The zoom camera tilts 135° each way in a fork at the front of the head. Design the sealed body that holds it.

Datum is the middle of the tilt axis, x forward. The fork is 52 mm wide inside. Its root is a 53 mm radius about the axis, with 10 mm fillets at the sides. Two 9 mm trunnion ends are pressed in from the sides. They reach to 19.5 mm from the middle, and their shoulders rest at 25 mm.

The camera block is 32 mm wide, 40 mm high and 46 mm long, with a 30 mm lens ring 9 mm long in front that ends at x = 26. It has M2.5 threads in its back, 12 mm above and below centre.

A 5 mm face plate closes the front, from x = 27 to 32. Four countersunk M2 x 8 screws hold it, 21.8 mm to each side of the middle and 21 mm above and below the axis. Its windows and lights need a sealed opening 34 mm wide, from 25 mm below to 37 mm above the axis. Leads up to 1.5 mm thick come out of the right trunnion and run to the front above the camera.

Nitrogen at 0.5 bar inside, 10 m of water outside. 100 a year.

The fork fixes the envelope: 50 mm wide for 1 mm of air each side, and a 41.5 mm radius seen from the front. With ends at 32 mm from the axis, the farthest edge swings at √(32² + 41.5²) = 52.4 mm, 0.6 mm inside the root.

It is milled from a block of 6061-T6 and anodised. The room, 34 x 50 mm, opens to the front, so the camera slides in and two sealed M2.5 screws hold it through the 3 mm rear wall. The side walls are 8 mm thick for the trunnions, whose seats are reamed in line.

The room's height leaves 5 mm above the camera for the leads. They climb there in a groove 6 mm wide, cut 2.5 mm into the right wall with a T-slot cutter, so the camera slides past them. A 6 mm deep pocket at the top of the front gives the face's lights room.

The face plate seats on metal, over an O-ring in a 1.15 mm deep groove. Three flutes run fore and aft on the top and three on the bottom.

The part in CadQuery (millimetres):

```python
"""Tilt block."""

import cadquery as cq

SIDES = (1, -1)
GROOVE = (0.7, 2.8)
GROOVE_DEPTH = 1.15
BLOCK_R, BLOCK_W, BLOCK_ENDS = 41.5, 25, (-32, 27)
FLUTE_X, FLUTE_W, FLUTES = (-16, 12), 9, [(0, 39), *((s * 13, 36.5) for s in SIDES)]  # across the block, and the floor's height
ZOOM_ROOM = (17, 25)
ZOOM_WALL = 3
LEAD_GROOVE_W, LEAD_GROOVE_R, LEAD_GROOVE_Z = 6, 7, (-4, 17.5)  # from the right trunnion up to the room over the zoom module
TRUNNION_Y = (19.5, 37)
LASER_Z = (26.5, 33.5)


def across(x, y=0, z=0):
    """A workplane across the block, facing +x."""
    return cq.Workplane("YZ", origin=(x, y, z))


def face_opening(by):
    """What the face plate's O-ring goes round: window, LEDs and laser window; widened all round."""
    (y, z), top = ZOOM_ROOM, LASER_Z[1] + 3.5
    return (
        across(BLOCK_ENDS[1] - GROOVE_DEPTH, z=(top - z) / 2)
        .rect(2 * (y + by), top + z + 2 * by)
        .extrude(GROOVE_DEPTH)
        .edges("|X and <Z")
        .fillet(6.5 + by)
        .edges("|X and >Z")
        .fillet(11 + by)
    )


length = BLOCK_ENDS[1] - BLOCK_ENDS[0]
block = (
    across(BLOCK_ENDS[0])
    .circle(BLOCK_R)
    .extrude(length)
    .intersect(across(BLOCK_ENDS[0]).rect(2 * BLOCK_W, 2 * BLOCK_R + 2).extrude(length))
)

# room for the zoom module, and the window over it
zoom_room = (
    across(BLOCK_ENDS[0] + ZOOM_WALL)
    .rect(2 * ZOOM_ROOM[0], 2 * ZOOM_ROOM[1])
    .extrude(length - ZOOM_WALL)
    .edges("|X")
    .fillet(6.5)
)
window = across(BLOCK_ENDS[1] - 6, z=22).rect(31, 24).extrude(6).edges("|X").fillet(4)
block = block.cut(zoom_room).cut(window)

# As deep as the trunnion's end; the zoom module slides past the leads that lie in it.
z0, z1 = LEAD_GROOVE_Z
lead_groove = (
    across(-LEAD_GROOVE_W / 2, LEAD_GROOVE_R - TRUNNION_Y[0], (z0 + z1) / 2)
    .slot2D(z1 - z0 + 2 * LEAD_GROOVE_R, 2 * LEAD_GROOVE_R, 90)
    .extrude(LEAD_GROOVE_W)
)
block = block.cut(lead_groove)

# The groove for a cover's O-ring.
block = block.cut(face_opening(GROOVE[1]).cut(face_opening(GROOVE[0])))

for y, floor in FLUTES:
    for side in SIDES:
        flute = (
            cq.Workplane("XY", origin=(sum(FLUTE_X) / 2, y, side * floor))
            .slot2D(FLUTE_X[1] - FLUTE_X[0] + FLUTE_W, FLUTE_W)
            .extrude(side * 6)
        )
        block = block.cut(flute)

# trunnion bores, with a 0.3 lead-in
for plane, side in (("ZX", 1), ("XZ", -1)):
    block = block.copyWorkplane(cq.Workplane(plane, origin=(0, side * BLOCK_W, 0))).cskHole(
        9, 9.6, 90, depth=BLOCK_W - ZOOM_ROOM[0]
    )

# blind M2 threads for the face plate, with room for the tap
x = BLOCK_ENDS[1]
thread = (
    cq.Workplane("XY")
    .polyline([(x + 0.3, 0), (x + 0.3, 1), (x - 3.6, 1), (x - 3.6, 0.8), (x - 4.3, 0.8), (x - 4.78, 0)])
    .close()
    .revolve(360, (0, 0), (1, 0))
)
for s in SIDES:
    for t in SIDES:
        block = block.cut(thread.translate((0, s * 21.8, t * 21)))

# countersunk clearance holes for the zoom module's M2.5 screws
block = (
    block.copyWorkplane(cq.Workplane("ZY", origin=(BLOCK_ENDS[0], 0, 0)))
    .pushPoints([(s * 12, 0) for s in SIDES])
    .cskHole(2.9, 2.24 * 2.5, 90, depth=ZOOM_WALL + 0.5)
)

result = block
```
